Eight mains outlets at 42.5 mm pitch are fed in parallel by rails for line, neutral and earth. Each rail carries up to 10 A, with no section above 4 A/mm². At every outlet's centre a 1.6 mm rivet fixes a spring contact to it. A 1.5 mm² wire is hooked through and soldered at an end; line and neutral are fed at one end, earth has a wire at both. The line and neutral rails lie in an insulating tub with 345 mm between its end walls, in slots 5.4 mm wide. Three rails go into each product, so 60,000 are needed a year.

Tinned copper conducts well and takes solder. The rail is a flat strip, 344 × 5 × 0.91 mm, pierced and cut to length in one die with no waste at the sides.

Rivet holes of 1.7 mm sit at the outlet pitch on the centre line. Wire holes of 1.8 mm lie 3 mm from both ends, although line and neutral use only one. That makes the strip symmetrical, so a single part serves all three rails and cannot be fitted the wrong way round.

The narrowest section is at a wire hole: (5 − 1.8) × 0.91 = 2.9 mm², or 3.4 A/mm² at 10 A. The width leaves 0.2 mm a side in the slots, and the length 0.5 mm at each end.

CAD program (FreeCAD, mm):

```python
"""Bus bar. One strip serves line, neutral and earth, either way round."""

import FreeCAD as App
import Part
from FreeCAD import Vector

PITCH = 42.5
OUTLETS = 8
BAR_T = 0.91
BAR_W = 5
RIVET_HOLE = 1.7
TAIL, WIRE_HOLE, WIRE_HOLE_IN = 2, 1.8, 3  # the bars stand out of the row at both ends
BAR_L = OUTLETS * PITCH + 2 * TAIL
EYE_AT = BAR_L / 2 - WIRE_HOLE_IN

bar = Part.makeBox(BAR_L, BAR_W, BAR_T, Vector(-BAR_L / 2, -BAR_W / 2, 0))
holes = [
    Part.makeCylinder(RIVET_HOLE / 2, BAR_T + 2, Vector((i - (OUTLETS - 1) / 2) * PITCH, 0, -1))
    for i in range(OUTLETS)
]
holes += [
    Part.makeCylinder(WIRE_HOLE / 2, BAR_T + 2, Vector(x, 0, -1))
    for x in (-EYE_AT, EYE_AT)
]

result = bar.cut(holes)
Part.show(result)
```
